A stainless steel 304 tube, 54 mm outside, has to be fixed to a cast wall inside the robot's forearm. Its end stands 11.5 mm deep in a 54.1 mm bore of that wall. Design the piece that joins them.

Seen along the tube's axis, with y up, the wall has three M4 threads on a 68 mm circle at 5°, 175° and 270° from +x. Washers of other screws leave 88 mm of free diameter. Above the tube, a 24 mm rubber grommet sits in the wall, centred at y = 42 mm. Two 7 mm leads come out of the tube's top, through a window that begins 6.5 mm from the wall, and run forward into that grommet. A fitter's fingers must press it home.

Allow 50 N sideways and 5 N m of twist from the cable inside. The space is closed and dry. One per robot, 400 robots a year.

The tube is stainless 304, so I choose the same steel and TIG-weld the two in a jig, which also sets the window's direction. The bead goes on the face away from the wall only, as the other face must lie flat on the wall. The piece is a flat ring, laser-cut from 4 mm sheet and tumbled. At 4 mm it ends 2.5 mm before the tube's window.

The bore is 54.2 mm, which slips over the tube. The outside is 82 mm and stays 3 mm clear of the washers. The ring is 13.9 mm wide, with the three 4.5 mm holes near its middle. Twist loads each screw with only 5 / (3 × 0.034) = 49 N.

A full ring would stand in the way of the leads and the grommet. Everything above y = 16 mm is therefore cut away, which leaves 14 mm up to the grommet's edge. The two upper screws sit 13 mm below the cut. Its corners are rounded by 1.5 mm.

The part in CadQuery (millimetres):

```python
"""Guide flange. It is welded to the guide tube, and open where the leads of the wrist motors pass"""

import math
import cadquery as cq

CLEAR = {3: 3.4, 4: 4.5, 5: 5.5, 6: 6.6, 8: 9, 10: 11, 12: 13.5, 16: 18}


def ring(circle, count, first=0.0):
    return [(circle / 2 * math.cos(a), circle / 2 * math.sin(a)) for a in (math.radians(first + 360 * k / count) for k in range(count))]


GUIDE_D = 54
GUIDE_FLANGE_D = 82
GUIDE_FLANGE = 4
GUIDE_SCREWS = [ring(68, 1, angle)[0] for angle in (5, 175, 270)]

opening = (
    cq.Workplane("XY")
    .box(GUIDE_FLANGE_D, GUIDE_FLANGE_D, GUIDE_FLANGE, centered=(True, False, False))
    .translate((0, 16, 0))
)
screws = cq.Workplane("XY").pushPoints(GUIDE_SCREWS).circle(CLEAR[4] / 2).extrude(GUIDE_FLANGE)

flange = (
    cq.Workplane("XY")
    .circle(GUIDE_FLANGE_D / 2)
    .circle(GUIDE_D / 2 + 0.1)
    .extrude(GUIDE_FLANGE)
    .cut(opening)
    .edges("|Z")
    .edges(">Y")
    .fillet(1.5)
    .cut(screws)
)

result = flange
```
